The key that starts and stops a toy snake, on the face of its egg-shaped remote. A child should find it by touch. Distances are from the egg's upright axis, heights z from its foot, in mm.
- Shell: half an ellipse in side view, 20.5 from the axis at z 25.5, closing at z 57. It is 1.4 thick, with an opening of 6.8 x 9.3 centred at z 42.
- Switch behind it: button 3.5 across, its end 12.7 from the axis at z 42. It moves 0.25 under 1.6 N.
- The key goes in from inside before the board. It must not fall out, nor press the switch at rest.
- Neighbours inside: a 3 mm lamp at z 49.5 and two bosses 4 across at 8.3 either side, z 45.
- 200,000 a year, in a bright colour.

Nothing holds this key but the shell in front and the switch behind, so its shape has to do it. The cap is 6.5 x 9 mm, 0.15 mm clear of the opening all round. It follows the egg's curve and stands 0.6 mm proud, so it is still above the skin after its 0.25 mm of travel.

A flange 0.9 mm wider all round lies behind the shell and keeps the key in. It sits 0.3 mm below the shell's inside. This play lets the cap float, so a tight shell cannot hold the switch down. The flange ends at z 47.4, short of the lamp.

A stem about 3 mm thick reaches back to the button and presses it in the middle.

A wavy groove, 0.6 mm wide and 0.2 deep, tells the thumb which key this is. Red ABS gives the colour without paint. The gate is on the flange's lower edge, which the shell covers.

CAD program (FreeCAD, mm):

```python
"""Forward key."""

import math
import FreeCAD as App
import Part
from FreeCAD import Vector

DRAFT = 1
WALL = 1
EGG_RADIUS = 20.5
EGG_WAIST = 25.5
EGG_HEIGHT = 57
EGG_FLAT = 0.5
EGG_WALL = 1.4
KEY_Z = 42
KEY = (6.5, 9, 2)  # width, height, corner radius
KEY_PROUD = 0.6
KEY_FLANGE = 0.9
KEY_PLAY = 0.3  # under the shell, so that no cap presses its switch at rest
WIGGLE = (4, 1.6, 0.4)  # the forward key's groove: bends, their length and their swing
WIGGLE_SECTION = (0.6, 0.2)  # width, depth
TACT = (6, 3.5, 9.5, 3.5)  # side, body height, height over the button, button
EGG_BOARD_Y = -2.2  # its rear face
EGG_BOARD_THICK = 1


def taper(d, z0, z1, draft=DRAFT / 2):
    """A boss or peg toward the front, at the key's height: d across at z0, and narrowing by the draft toward z1."""
    tip = d / 2 - abs(z1 - z0) * math.tan(math.radians(draft))
    r1, r2 = (d / 2, tip) if z1 > z0 else (tip, d / 2)
    return Part.makeCone(r1, r2, abs(z1 - z0), Vector(0, -min(z0, z1), KEY_Z), Vector(0, -1, 0))


BOARD_FRONT = EGG_BOARD_THICK - EGG_BOARD_Y  # along -Y
KEY_FOOT = BOARD_FRONT + TACT[2]


def egg(inset=0):
    """The egg, that far under its skin."""
    waist = Vector(0, 0, EGG_WAIST)
    side = Vector(EGG_RADIUS - inset, 0, EGG_WAIST)
    bottom = Vector(0, 0, inset - EGG_FLAT)
    top = Vector(0, 0, EGG_HEIGHT - inset)
    lower = Part.ArcOfEllipse(Part.Ellipse(bottom, side, waist), 0, math.pi / 2)
    upper = Part.ArcOfEllipse(Part.Ellipse(top, side, waist), 0, math.pi / 2)
    axis = Part.LineSegment(top, bottom)
    profile = Part.Wire([lower.toShape(), upper.toShape(), axis.toShape()])
    return Part.Face(profile).revolve(Vector(0, 0, 0), Vector(0, 0, 1), 360)


def key_outline(amount, grow=0):
    """The outline of the forward key, extruded by that amount toward the front."""
    w, h, r = KEY[0] + 2 * grow, KEY[1] + 2 * grow, KEY[2] + grow
    block = Part.makeBox(w, amount, h, Vector(-w / 2, -amount, KEY_Z - h / 2))
    corners = [e for e in block.Edges if e.BoundBox.YLength > amount / 2]
    return block.makeFillet(r, corners)


def key_cap():
    """A curved cap with a flange under the shell, and a stem down to its switch."""
    flange = key_outline(EGG_RADIUS, KEY_FLANGE).common(egg(EGG_WALL + KEY_PLAY))
    cap = key_outline(EGG_RADIUS + 2).common(egg(-KEY_PROUD))
    cap = cap.fuse(flange).cut(egg(EGG_WALL + KEY_PLAY + WALL))
    stem = taper(TACT[3] - 0.4, KEY_FOOT + 3.2, KEY_FOOT, draft=DRAFT)
    return cap.fuse(stem).removeSplitter()


(bends, length, swing), (width, depth) = WIGGLE, WIGGLE_SECTION
radius = ((length / 2) ** 2 + swing ** 2) / (2 * swing)  # of each bend's centre line
across = width / 2 * (radius - swing) / radius
along = width / 2 * (length / 2) / radius


def joint(k, side):
    """Where bend k starts, on the left (-1) or right (1) edge of the groove, or on its centre line (0)."""
    return Vector(side * across, 0, KEY_Z + (k - bends / 2) * length - side * (-1) ** k * along)


def bend(k, side):
    """The left (-1) or right (1) edge of bend k."""
    middle = Vector(swing * (-1) ** k + side * width / 2, 0, KEY_Z + (k + 0.5 - bends / 2) * length)
    return Part.Arc(joint(k, side), middle, joint(k + 1, side)).toShape()


start = joint(0, 0) + Vector(-along, 0, -across)
end = joint(bends, 0) + Vector((-1) ** bends * along, 0, across)
edges = [bend(k, 1) for k in range(bends)]
edges.append(Part.Arc(joint(bends, 1), end, joint(bends, -1)).toShape())
edges += [bend(k, -1) for k in reversed(range(bends))]
edges.append(Part.Arc(joint(0, -1), start, joint(0, 1)).toShape())
groove = Part.Face(Part.Wire(edges)).extrude(Vector(0, -(EGG_RADIUS + 2), 0))
groove = groove.cut(egg(depth - KEY_PROUD))

result = key_cap().cut(groove)
Part.show(result)
```
